Two of these run lengthwise through the base of a bed-top knee exerciser and tie its hip pivot to the drive end. We need 1,200 a year, and one part must serve left and right.

Take the hip pivot axis as zero, measuring toward the foot end. At zero the member meets a solid round stub, 22 mm in diameter, which leaves at 90° outward and is cut at 45°. Two 8 mm cross plates join it from the inner side, at 131 to 139 mm and 607 to 615 mm. Each has a half-round saddle of 22.2 mm diameter. Housings close round the member with 22.6 mm holes.

The strut on the stub pushes or pulls up to 410 N lengthwise, 38 mm outside the member's axis. A rubber saddle near the pivot takes the vertical load. All joints are permanent, and the frame is wiped with disinfectant.

The saddles and the stub call for a 22 mm round, so standard tube needs only two saw cuts. I choose 6061-T6 with a 2 mm wall, welded to its neighbours and powder coated with the finished frame.

The offset strut load bends it: 410 N x 38 mm = 15.6 N m. Divided by the tube's 577 mm³ that is 27 MPa, modest even beside a weld. The 2 mm wall also gives the weld some metal to work with.

The hip end is mitred at 45°, so the joint with the stub is a closed corner with no open tube end. The other end is square and stands 4 mm beyond the second plate, which leaves room for the weld bead. There are no holes, and turning the tube over makes it the opposite hand.

The model, in OpenSCAD:

```openscad
// Side tube. The solid's origin is on the hip pivot axis, and the foot end lies toward -Y.
//
// HIP_Y and TUBE_END count from a zero 15 mm footward of that axis, so the tube ends 619 mm from the pivot.

$fn = 96;

HIP_Y = 15;
TUBE_D = 22;
TUBE_WALL = 2;
TUBE_END = -604;

// Cuts away what lies on the +X +Y side of a 45 degree plane through the origin.
module mitre() {
    size = 3 * TUBE_D;
    difference() {
        children();
        rotate([0, 0, 45])
            translate([0, -size / 2, -size / 2])
                cube(size);
    }
}

mitre()
    translate([0, TUBE_D, 0])
        rotate([90, 0, 0])
            linear_extrude(height = TUBE_D + HIP_Y - TUBE_END)
                difference() {
                    circle(d = TUBE_D);
                    circle(r = TUBE_D / 2 - TUBE_WALL);
                }
```
